This is the half on the user's right of a housing on top of a scroll saw. It encloses 230 V controls and forms half of the carrying handle; its partner meets it on the mid-plane. Positions are x back from the blade and z up from the bench. The saw's frame carries lugs that reach 4 mm into this half, with 4.5 mm holes at (99, 295), (200, 317) and (388, 323). The frame's top edge runs from (80, 282) through (200, 308) and then nearly level. A 12 mm wide arm leaves the frame's nose at z 265 and rocks 8 mm up and down at x 60. A control plate lies on a cylindrical face of 328 mm radius about (335, 82), between 118° and 137°, with 2.9 mm tapping screws at 119.7° and 135.8°, 13 mm from the mid-plane. A switch body reaches about 22 mm in behind it. The saw weighs up to 18 kg and is lifted by the handle, which gets a soft cover 2 mm thick. 20,000 a year.

Mains parts inside call for a flame-retardant plastic, so the shell is ABS V0, injection moulded with 2.5 mm walls. Everything opens towards the mid-plane or the outside, so the mould needs no slides.

The pod is 24 mm deep and fits round the frame with 0.3 mm of clearance. A slot in front lets the arm rock, and a window in the curved face admits the controls. The control plate's screws go into drilled 2.3 mm pilot holes in solid blocks beside the window.

The handle is a bow 23 mm high and 13 mm deep under its soft cover. Half of 18 kg at the middle of its 180 mm span bends it to about 6 MPa, which leaves room for a jerk.

Bosses 12.6 mm across land on the two front lugs. Tapered hexagon pockets hold M4 lock nuts there, at the top of the pod and along the bow, so the screws can be driven from the far side without a second tool. The rear lug's screw ends in a blind 3.45 mm pilot hole.

CAD program (CadQuery, mm):

```python
"""Handle near: the half on the user's right.

x runs back from the blade, y up from the bench and z out from the mid-plane.
"""

from math import cos, radians, sin

import cadquery as cq

COLUMN_X = 483
NOSE_Z = 239
LUG_T = 4
FRAME = [(61, NOSE_Z, 5), (COLUMN_X, 246), (535, 316), (200, 308, 400), (80, 282, 10), (61, 253, 8)]
POD_LUGS, FOOT_LUG = [(99, 295), (200, 317)], (388, 323)
POD_C, POD_R, POD_W, SHELL = (335, 82), 328, 24, 2.5
GRIP_C, GRIP_R, GRIP_H, GRIP_W, GRIP_T = (252, 100), 269, 27, 15, 2
GRIP_SCREWS, POD_SCREW, POCKET_Z = (96, 83.25, 70.5), (187, 363), 7
PLATE_SCREWS_A = (119.7, 135.8)
PLATE_SCREW_Y = 13


def polar(r, angle, centre=(0, 0)):
    return centre[0] + r * cos(radians(angle)), centre[1] + r * sin(radians(angle))


def beyond(p, q, k):
    """The point k times as far from p as q is."""
    return p[0] + k * (q[0] - p[0]), p[1] + k * (q[1] - p[1])


def outline(points, inset=0):
    """A flat wire through (x, y) or (x, y, corner radius)."""
    face = cq.Face.makeFromWires(cq.Wire.makePolygon([cq.Vector(*p[:2]) for p in points], close=True))
    for p in points:
        if len(p) > 2:
            corner = min(face.Vertices(), key=lambda v: (v.Center() - cq.Vector(*p[:2])).Length)
            face = face.fillet2D(p[2], [corner])
    wire = face.outerWire()
    return wire.offset2D(-inset, "intersection")[0] if inset else wire


def rect(x0, y0, x1, y1):
    return [(x0, y0), (x1, y0), (x1, y1), (x0, y1)]


def hexagon(flats, at=(0, 0), turn=0):
    return [polar(flats / 3 ** 0.5, turn + 60 * k, at) for k in range(6)]


def pad(shape, start, end, draft):
    """Extrudes a wire or an outline from start to end; with draft it narrows on the way."""
    wire = outline(shape) if isinstance(shape, list) else shape
    return cq.Workplane().add(wire).toPending().extrude(end - start, taper=draft).translate((0, 0, start))


def disc(d, at, start, end, draft):
    return cq.Workplane(origin=(0, 0, start)).moveTo(*at).circle(d / 2).extrude(end - start, taper=draft)


def sector(r0, a0, a1, start, end, draft):
    """A drafted block between two angles about the pod's centre, from r0 out past the pod's face."""
    r, r1 = r0 - 9, POD_R + 9
    wedge = pad([polar(r, a0, POD_C), polar(r1, a0, POD_C), polar(r1, a1, POD_C), polar(r, a1, POD_C)], start, end, draft)
    return wedge.cut(disc(2 * r0, POD_C, start, end, -draft))


HANDLE_SCREWS = [*POD_LUGS, POD_SCREW, *[polar(GRIP_R, a, GRIP_C) for a in GRIP_SCREWS]]


def arch(inset):
    """The grip's bow; an inset of GRIP_T gives the core under the soft cover."""
    r, w = GRIP_H / 2 - inset, GRIP_W - inset
    section = outline([(GRIP_R - r, 0), (GRIP_R + r, 0), (GRIP_R + r - w / 40, w, 8 - inset), (GRIP_R - r + w / 40, w, 8 - inset)])
    return (
        cq.Workplane()
        .add(section)
        .toPending()
        .revolve(40.5 if inset > GRIP_T else 39.2, (0, 0), (0, 1))
        .rotate((0, 0, 0), (1, 0, 0), 90)
        .rotate((0, 0, 0), (0, 0, 1), 63.5)
        .translate((*GRIP_C, 0))
    )


def handle_body(inset):
    rear, front = (221, 287), (55, 251)
    sides = [
        front, (55, 240 - 2 * inset), (70, 240 - 2 * inset), rear,
        beyond(rear, polar(POD_R, 116, POD_C), 1.5), beyond(front, polar(POD_R, 142, POD_C), 5),
    ]
    pod = pad(outline(sides, inset), 0, POD_W - inset, 1)
    pod = pod.intersect(disc(2 * (POD_R - inset), POD_C, 0, POD_W - inset, 1))
    foot = pad(outline([(366, 362), (408, 347, 80), (450, 300), (376, 300), (359, 334)], inset), 0, 19 - inset, 1)
    r = 0.8 if inset else 2.5
    pod = pod.faces(">Z").edges().fillet(r)
    foot = foot.faces(">Z").edges().fillet(r)
    return pod.union(foot).union(arch(GRIP_T + inset))


def handle_skin():
    skin = handle_body(0)
    skin = skin.cut(pad([(97, 301, 4), (204, 326, 2), (190, 356, 2), (172, 360, 8), (135, 337, 100)], POD_W, POD_W - 0.8, 30))
    for at in HANDLE_SCREWS:
        skin = skin.cut(pad(hexagon(7.5, at, 90), POD_W, POCKET_Z, 0.6))  # nut pocket
    return skin


def handle_room():
    """The screw through the frame's rear lug ends blind in the near half."""
    room = handle_body(SHELL)
    for at in HANDLE_SCREWS:
        room = room.cut(disc(12.6, at, POD_W, LUG_T if at in POD_LUGS else 0, 0.6))
    for a in PLATE_SCREWS_A:
        room = room.cut(sector(POD_R - 10.5, a - 0.53, a + 0.53, POD_W, PLATE_SCREW_Y - 3.2, 1))
    room = room.cut(disc(10, FOOT_LUG, 19, LUG_T, 0.6))
    return room.union(disc(3.45, FOOT_LUG, 0, 19 - SHELL, 0.55))


def handle_blank():
    blank = (
        handle_skin()
        .cut(handle_room())
        .cut(pad(outline(FRAME, -0.3), 0, POD_W + 1, 1.5))
        .cut(pad(rect(60, 230, 80, 246), 0, POD_W + 1, 1))
        .cut(pad(rect(45, 247, 79, 288), 0, 10, 1))  # slot for the arm
        .cut(sector(POD_R - 5, 120.6, 133.3, 0, 14, 1))  # window for the controls
    )
    for at in HANDLE_SCREWS:
        blank = blank.cut(disc(4.5, at, 0, POCKET_Z, 0.6))
    return blank


def make_handle_near():
    handle = handle_blank()
    d, depth = 2.3, 8.5
    drill = (
        cq.Workplane(origin=(*POD_C, PLATE_SCREW_Y))
        .polyline([(POD_R + 0.5, 0), (POD_R + 0.5, d / 2), (POD_R - depth, d / 2), (POD_R - depth - 0.3 * d, 0)])
        .close()
        .revolve(360, (0, 0), (1, 0))
    )
    for a in PLATE_SCREWS_A:
        handle = handle.cut(drill.rotate((*POD_C, 0), (*POD_C, 1), a))
    return handle


result = make_handle_near()
```
